This gear takes the motion from a worm and passes it to two output gears in a toy robot.

Distances run along its shaft from the worm's axis, positive to the left.

- Shaft: fixed steel, 1 mm.
- Worm: single start, module 0.3, pitch diameter 3.6 mm, 7.8 mm from the shaft.
- Right output: 20 teeth, module 0.4, from −3.5 to −1.5 mm, on a centre distance of 5.87 mm. It must turn once for 89 turns of the worm.
- Left output: a 12-tooth gear, module 0.4, its teeth shifted outward by 0.2 of the module, from 3.6 to 8.3 mm, on a centre distance of 4.35 mm. It circles round this shaft.
- Another 20-tooth gear starts at 6.3 mm, also 5.87 mm away, and must not be touched.
- End faces of the neighbours: −3.85 and 5.65 mm.
- Tooth force up to 2.5 N on the 20-tooth gear; about 310 rpm; greased.

The yearly need is 200,000.

The centre distances settle the teeth. Beside a 3.6 mm worm, 7.8 mm leaves a 12 mm wheel: 40 teeth of module 0.3. Against 20 teeth of module 0.4, 5.87 mm leaves 9, and 40 × 20 / 9 = 89.

Both outputs can use the same 9-tooth form, so it runs through the worm wheel and out on both sides. It is one injection moulding in acetal, with nothing to press together or slip. The teeth are shifted outward by 0.2 of the module, which strengthens so small a pinion at the root. With a form factor of 0.19, for a load at the tooth's tip, 2.5 N on 2 mm of width gives about 16 MPa; acetal yields at about 65.

The piece is 9.2 mm long and has 0.15 mm of play at each end. On the left it meshes over 1.9 mm and ends 0.8 mm before the gear that it must not touch. The bore is 1.06 mm, for a running fit. A 2 mm collar, 0.2 mm high, bears on the right, so that the gate's scar beside it touches nothing.

CAD program (FreeCAD, mm):

```python
"""Cluster gear. Its shaft lies along z, with the worm's axis at z = 0 and left upward. The worm wheel, with the right wheel's pinion below it and the swing gear's above. A collar keeps the gate's scar off the gearbox."""

import math
import FreeCAD as App
import Part
from FreeCAD import Vector

MODULE, WORM_MODULE, PRESSURE, SHIFT, DEDENDUM, ROOT_ROUND = 0.4, 0.3, 20, 0.2, 1.4, 0.3
THINNED = 0.05
WORM_WHEEL_TEETH = 40
PINION_TEETH = 9
RUN = 0.06
END_PLAY = 0.15
SEAM_X = -2.4  # the worm's axis; this, SUN_X, GEAR_X and BEARING_X are measured from the robot's middle
SHAFT_D = 1
WORM_WHEEL_W, SUN_X, CLUSTER_COLLAR_D = 1.6, 3.1, 2  # the cluster's left pinion ends 0.8 short of the left wheel's gear, and 0.35 with all end play taken up
GEAR_X = 3.9
GEAR_W = 2
COLLAR_L = 0.2
BEARING_X = GEAR_X + GEAR_W + COLLAR_L + END_PLAY


def around(centre, r, angle):
    return Vector(centre[0] + r * math.cos(math.radians(angle)), centre[1] + r * math.sin(math.radians(angle)), 0)


def gear_face(teeth, shift, module=MODULE):
    """Involute teeth with round roots, the first on +x."""
    pitch, angle = module * teeth / 2, math.radians(PRESSURE)
    base, tip, root = pitch * math.cos(angle), pitch + module * (1 + shift), pitch - module * (DEDENDUM - shift)
    at_pitch = (module * (math.pi / 2 + 2 * shift * math.tan(angle)) - THINNED) / (2 * pitch) + math.tan(angle) - angle
    foot = root + ROOT_ROUND * module
    start = max(base, foot + 0.02)
    middle = (start + tip) / 2 - 0.04

    def flank(r, tooth, way):
        roll = math.acos(min(base / r, 1))
        return around((0, 0), r, 360 * tooth / teeth + way * math.degrees(at_pitch - math.tan(roll) + roll))

    edges = []
    for k in range(teeth):
        edges += [
            Part.LineSegment(flank(foot, k, -1), flank(start, k, -1)).toShape(),
            Part.Arc(flank(start, k, -1), flank(middle, k, -1), flank(tip, k, -1)).toShape(),
            Part.LineSegment(flank(tip, k, -1), flank(tip, k, 1)).toShape(),
            Part.Arc(flank(tip, k, 1), flank(middle, k, 1), flank(start, k, 1)).toShape(),
            Part.LineSegment(flank(start, k, 1), flank(foot, k, 1)).toShape(),
            Part.Arc(flank(foot, k, 1), around((0, 0), root, 360 * (k + 0.5) / teeth), flank(foot, k + 1, -1)).toShape(),
        ]
    return Part.Face(Part.Wire(edges))


def bore(d, low, high, lead_low=0.15, lead_high=0.15):
    """The room for a shaft along z, with a lead-in at each end."""
    r = d / 2
    room = Part.makeCylinder(r, high - lead_high - low - lead_low, Vector(0, 0, low + lead_low))
    return room.multiFuse([
        Part.makeCone(r + lead_low, r, lead_low, Vector(0, 0, low)),
        Part.makeCone(r, r + lead_high, lead_high, Vector(0, 0, high - lead_high)),
    ])


CLUSTER_ENDS = (END_PLAY - BEARING_X - SEAM_X, SUN_X - SEAM_X)

low, high = CLUSTER_ENDS
wheel = gear_face(WORM_WHEEL_TEETH, 0, WORM_MODULE).translated(Vector(0, 0, -WORM_WHEEL_W / 2)).extrude(Vector(0, 0, WORM_WHEEL_W))
pinion = gear_face(PINION_TEETH, SHIFT).translated(Vector(0, 0, low + COLLAR_L)).extrude(Vector(0, 0, high - low - COLLAR_L))
collar = Part.makeCylinder(CLUSTER_COLLAR_D / 2, COLLAR_L, Vector(0, 0, low))
gear = wheel.multiFuse([pinion, collar]).removeSplitter()
gear = gear.cut(bore(SHAFT_D + RUN, low, high, 0.05)).removeSplitter()

result = gear
Part.show(result)
```
